Design the landing leg for a 580 g toy quadcopter with a camera under its belly. Take x outward along the arm from the aircraft's middle, and z up from the ground.

The arm offers a flat seat at z = 109, from x = 61 to 91, narrowing outward from 19 to 14 mm wide. In it are two pilot holes for 2.6 mm tapping screws, 8.5 mm deep and open into the arm at the top, at x = 66.5 and 84.5. Between them, at x = 75.5, is the mouth of a screw well, 5.4 mm across and 5.27 mm across 6 mm further up. The body screw deep inside that well must stay reachable by a driver with the leg on. A lamp hangs down to z = 113 between x = 93 and 143.

For a steady stance, the ground contact should lie about 150 mm out. Worst case is a hard landing on one leg: 30 N upward at x = 150. Expect grass, dirt and cold mornings. We need 200,000 a year.

The load acts about 60 mm outside the leg root's outer edge at x = 90.5, so the leg tries to peel off at its inner screw: 30 x 59.5/24 = 74 N. A top plate about 2.6 mm thick takes it, with 2.9 mm holes for both screws.

I mould the leg in PP impact copolymer, which bends in a bad landing where a stiffer plastic might crack. Plain PP homopolymer won't do, as it turns brittle near 0 °C. The shank is a channel with 1.5 mm walls, open toward the aircraft's middle. It draws along the arm, and a driver reaches both screws straight from below. One slide forms the vertical features at the top.

A hollow plug, 5.1 mm across at its tip and 6 mm high, enters the screw well with about 0.09 mm all round and locates the leg. Its 3.2 mm bore lets a driver through to the body screw.

The foot flares to about 29 mm wide, from x = 140 to 161. Two panels, each sunk 0.55 mm, decorate the nose. The channel is set back behind them, so the wall stays 1.5 mm along the middle of the nose. Where the inner panel's edges run onto the flanks, it thins to about 0.95 mm in a narrow strip, which PP still fills.

CAD program (build123d, mm):

```python
"""Leg."""

import functools
import math
from build123d import *

SEAM = 138
SIDES = (1, -1)
DRAFT, FINE_DRAFT = 0.7, 0.55
SEAT = [(-29, [(84, 0, 7), (52, 0, 10.5)]), (-12, [(84, 0, 8.5), (52, 0, 12)])]
SEAT_Z = SEAT[0][0]
ROOT_SCREW = 75.5
LEG_SCREWS = (66.5, 84.5)
LEG_PASS = 2.9
LEG = [(8, 138.5, 149.8, 6.4, 5), (22, 132.5, 144.8, 6.2, 5), (36, 126, 138.8, 6.1, 5), (52, 117, 130.9, 6.2, 5.2), (66, 107, 122.8, 6.5, 5.5), (77, 96, 115.5, 6.9, 6),
       (84, 84.5, 110.3, 7.5, 6.5), (90, 74, 105.7, 8.1, 7.2), (99, 66, 98.4, 8.9, 8.5), (SEAM + SEAT_Z, 61.5, 90.5, 9.6, 10)]
FOOT = [(0, 140, 161.3, 14.2, 11), (1.6, 139.8, 161.3, 14.2, 11), LEG[0]]
LEG_WALL, LEG_PLATE, LEG_PLUG_D, LEG_PLUG_HIGH, LEG_PLUG_BORE = 1.5, 2.6, 5.1, 6, 3.2
PANELS = [[(151, 10.5), (144.6, 14), (139.3, 22), (132.8, 36), (124.6, 52), (116.2, 66), (108.7, 77), (103.5, 84), (99.4, 90), (96.8, 96), (98.5, 101.5)],
          [(149.5, 14.5), (144, 17.8), (141.3, 22.5), (135.1, 36), (127, 52), (118.7, 66), (111.3, 77), (106.2, 84), (102.3, 90), (99.7, 94.8), (99.8, 98.5)]]
PANEL_DEEP = 0.55


def tan(degrees):
    return math.tan(math.radians(degrees))


def pin(x, y, d, z0, z1):
    return Solid.make_cylinder(d / 2, abs(z1 - z0), Plane((x, y, min(z0, z1))))


def post(x, y, d, root, tip, draft=DRAFT):
    """A round boss or core pin along z, d across at its tip."""
    return Solid.make_cone(d / 2 + abs(tip - root) * tan(draft), d / 2, abs(tip - root), Plane((x, y, root), (1, 0, 0), (0, 0, tip - root)))


def eased(rows, before=None, after=None, steps=2):
    """More rows, on a smooth curve through the given ones."""
    before = before or [2 * a - b for a, b in zip(rows[0], rows[1])]
    after = after or [2 * a - b for a, b in zip(rows[-1], rows[-2])]
    chain, out = [before, *rows, after], []
    for four in zip(chain, chain[1:], chain[2:], chain[3:]):
        for t in (k / steps for k in range(steps)):
            out.append([b + t * (c - a + t * (2 * a - 5 * b + 4 * c - d + t * (3 * (b - c) + d - a))) / 2 for a, b, c, d in zip(*four)])
    return [*out, list(rows[-1])]


def leg_section(z, inner, outer, half, nose):
    """An outline that is flat toward the middle of the aircraft."""
    poles = [(inner - 4, 1.03), (outer - 1.3 * nose, 1), (outer - 0.6 * nose, 0.93), (outer - 0.2 * nose, 0.7), (outer, 0.33), (outer, 0)]
    flanks = [Edge.make_bezier(*[(x, s * y * half, z) for x, y in poles]) for s in SIDES]
    return Wire([*flanks, Edge.make_line(flanks[1] @ 0, flanks[0] @ 0)])


def shank_rows(side, front):
    """The shank's sections, set in at the flanks and at the nose."""
    rows = eased(LEG)
    slopes = [(b[2] - a[2]) / (b[0] - a[0]) for a, b in zip([rows[0], *rows], [*rows[1:], rows[-1]])]
    return [(z, inner - side, outer - front * math.hypot(1, slope), half - side, nose - side) for (z, inner, outer, half, nose), slope in zip(rows, slopes)]


def shank(side, front):
    return Solid.make_loft([leg_section(*row) for row in shank_rows(side, front)])


@functools.cache
def leg_body(wall=0.0):
    """Shank and flared foot; with wall, the channel in them."""
    front, (z, inner, outer, half, nose) = wall and wall + PANEL_DEEP * len(PANELS), FOOT[1]
    foot = [(z, inner - wall, outer - 2.6 * wall, half - 2 * wall, nose - wall), shank_rows(wall, front)[0]] if wall else FOOT
    return shank(wall, front).fuse(Solid.make_loft([leg_section(*row) for row in foot], ruled=True))


def leg_profile(points, spline=()):
    with BuildPart() as block:
        with BuildSketch(Plane.XZ):
            with BuildLine():
                Polyline(*points)
                if spline:
                    Spline(*spline)
                else:
                    Line(points[-1], points[0])
            make_face()
        extrude(amount=40, both=True)
    return block.solid()


def leg_back(reach=30):
    """All that lies inboard of the channel's open side."""
    edge, top = [(inner, z) for z, inner, *_ in LEG], LEG[-1][0]
    return leg_profile([edge[-1], (edge[-1][0], top + reach), (edge[-1][0] - reach, top + reach), (edge[-1][0] - reach, -reach), (FOOT[0][1], -reach), (FOOT[0][1], 0), edge[0]], edge)


def leg_plate(x):
    """The height of the top plate's drafted underside."""
    return LEG[-1][0] - LEG_PLATE - (x - ROOT_SCREW) * tan(FINE_DRAFT)


def leg_channel():
    """The channel, between a drafted sole and a drafted top plate."""
    first, sole, rise = LEG_SCREWS[0] - 20, FOOT[1][0] + 0.15, tan(DRAFT)
    return leg_body(LEG_WALL) & leg_profile([(first, leg_plate(first)), (170, leg_plate(170)), (170, sole + 30 * rise), (135, sole - 5 * rise), (first, sole)])


def leg_panels():
    return [leg_profile([edge[-1], (170, edge[-1][1]), (170, edge[0][1]), edge[0]], edge).cut(shank(k * PANEL_DEEP, k * PANEL_DEEP)) for k, edge in enumerate(PANELS, 1)]


def leg_sole():
    return leg_profile([(130, -1), (170, -1), (170, (170 - FOOT[0][1] - 2) * tan(DRAFT)), (FOOT[0][1] + 2, 0)])


def leg_plug():
    top = LEG[-1][0]
    return post(ROOT_SCREW, 0, LEG_PLUG_D, top, top + LEG_PLUG_HIGH)


def leg_holes():
    """Two for the leg's screws, and one through the plug, by which a driver reaches the shell's screw."""
    top, under = LEG[-1][0], LEG[-1][0] - LEG_PLATE - 0.5
    return [*(pin(x, 0, LEG_PASS, under, top + 1) for x in LEG_SCREWS), post(ROOT_SCREW, 0, LEG_PLUG_BORE, top + LEG_PLUG_HIGH + 1, under, FINE_DRAFT)]


@functools.cache
def make_leg():
    with BuildPart() as leg:
        add(leg_body())
        add([*leg_panels(), leg_sole()], mode=Mode.SUBTRACT)
        add(leg_channel(), mode=Mode.SUBTRACT)
        add(leg_back(), mode=Mode.SUBTRACT)
        add(leg_plug())
        add(leg_holes(), mode=Mode.SUBTRACT)
    return leg.part


result = make_leg()
```
